A spraying drone stands on 30 mm leg tubes, each held against a flat metal rail by a pair of these parts, one on either side of the tube. Taking the tube's axis as datum, the rail's face lies 18 mm away and is 70 mm high; it has M5 clearance holes 32 mm either way along the tube and 21 mm above and below it. Neighbouring joints are 100 mm apart along the rail. One joint carries about 500 N standing and twice that in a hard landing, while braces lower down keep the leg from turning. Mud, wash water and farm chemicals reach it. Six go into each drone, 30,000 a year.

The tube has to be gripped firmly by a light part, and 30,000 a year pay for a mould. I choose PA6-GF30, injection moulded, with one shape for both halves.

Each half is 90 x 54 mm, and its flat back lies 18 mm from the tube's axis, so it meets the rail. A solid block would sink and cool slowly, so it is a cup, open toward the tube, with a 2.5 mm back and 3 mm walls. The tube lies on the two end walls and four 2.5 mm ribs. Their 16 mm of width under a 30 mm tube gives 480 mm², so 1,000 N presses with about 2 MPa.

Two of the ribs run into the 10 mm screw bosses, which takes the bolts' force straight to the tube. Each half stops 0.5 mm short of the tube's middle. The 1 mm gap between halves lets the bolts close on the tube. All walls have 1 degree of draft.

The part in FreeCAD (millimetres):

```python
"""Leg clamp. One of two like halves; the tube lies along x at z = 0 on its ribs."""

import math

import FreeCAD as App
import Part
from FreeCAD import Vector

DRAFT = 1
WALL = 2.5
CLEAR = {3: 3.4, 4: 4.5, 5: 5.5, 6: 6.6}  # ISO 273 medium
CLAMP_GAP = 0.5
LEG_D = 30
CLAMP_L = 90
CLAMP_T = 18
CLAMP_SCREWS = (64, 42)
SIDES = (-1, 1)


def corners(size, at=(0, 0)):
    return [(at[0] + i * size[0] / 2, at[1] + j * size[1] / 2) for i in SIDES for j in SIDES]


def rect(w, h, r):
    """The upper corner arcs of a rounded rectangle: x, y, radius, start and end angle."""
    x, y = w / 2 - r, h / 2 - r
    return [(x, y, r, 0, 90), (-x, y, r, 90, 180)]


def outline(arcs, z, inset=0):
    """A wire of arcs joined by lines, mirrored about the x axis; clockwise arcs are hollow."""
    arcs = arcs + [(x, -y, r, -end, -start) for x, y, r, start, end in reversed(arcs)]
    spans = []
    for x, y, r, start, end in arcs:
        r += inset if end < start else -inset
        angles = [math.radians(a) for a in (start, (start + end) / 2, end)]
        spans.append([Vector(x + r * math.cos(a), y + r * math.sin(a), z) for a in angles])
    edges = []
    for span, following in zip(spans, spans[1:] + spans[:1]):
        edges.append(Part.Arc(*span).toShape())
        if span[2].distanceToPoint(following[0]) > 1e-6:
            edges.append(Part.LineSegment(span[2], following[0]).toShape())
    return Part.Wire(edges)


def pad(arcs, z0, z1, draft):
    """A solid from z0 to z1 that narrows toward z1."""
    inset = (z1 - z0) * math.tan(math.radians(draft))
    return Part.makeLoft([outline(arcs, z0), outline(arcs, z1, inset)], True, True)


def basin(arcs, z0, z1, draft, r):
    """A pocket with all its inside corners rounded."""
    room = pad(arcs, z0, z1, draft)
    floor = [e for e in room.Edges if all(abs(v.Z - z1) < 1e-5 for v in e.Vertexes)]
    return room.makeFillet(r, floor)


def screw_room(x0, x1, h, r, boss_r):
    """A room from x0 to x1 with its right corners cut round by the screw bosses."""
    bx, by = CLAMP_SCREWS[0] / 2, CLAMP_SCREWS[1] / 2
    reach = boss_r + r
    top = h / 2 - r
    side = x1 - r
    a = math.degrees(math.acos((bx - side) / reach))
    b = math.degrees(math.asin((top - by) / reach))
    return [
        (side, by - math.sqrt(reach**2 - (bx - side) ** 2), r, 0, a),
        (bx, by, boss_r, 180 + a, 180 - b),
        (bx - math.sqrt(reach**2 - (top - by) ** 2), top, r, -b, 90),
        (x0 + r, top, r, 90, 180),
    ]


CLAMP_H = 54
RIB_X = 11
SCREW_X = CLAMP_SCREWS[0] / 2

half = pad(rect(CLAMP_L, CLAMP_H, 5), CLAMP_GAP, CLAMP_T, DRAFT)

# Rooms between the ribs
room_h = CLAMP_H - 6
room_end = (CLAMP_L - 6) / 2
depth = (CLAMP_GAP, CLAMP_T - WALL, DRAFT, WALL / 2)
middle = basin(rect(2 * RIB_X - WALL, room_h, 1.8), *depth)
inner = basin(screw_room(RIB_X + WALL / 2, SCREW_X - WALL / 2, room_h, 1.8, 5), *depth)
# The end room is drawn inside the screw line, then mirrored across it
outer = basin(screw_room(2 * SCREW_X - room_end, SCREW_X - WALL / 2, room_h, 1.8, 5), *depth)
outer = outer.mirror(Vector(SCREW_X, 0, 0), Vector(1, 0, 0))
rooms = [middle, inner, outer]
rooms += [room.mirror(Vector(0, 0, 0), Vector(1, 0, 0)) for room in (inner, outer)]
for room in rooms:
    half = half.cut(room)

half = half.cut(Part.makeCylinder(LEG_D / 2, 2 * CLAMP_L, Vector(-CLAMP_L, 0, 0), Vector(1, 0, 0)))

hole_r = (CLEAR[5] + 0.3) / 2
hole_h = CLAMP_T - CLAMP_GAP
for x, y in corners(CLAMP_SCREWS):
    top_r = hole_r - hole_h * math.tan(math.radians(0.5))
    half = half.cut(Part.makeCone(hole_r, top_r, hole_h, Vector(x, y, CLAMP_GAP)))

result = half.removeSplitter()
Part.show(result)
```
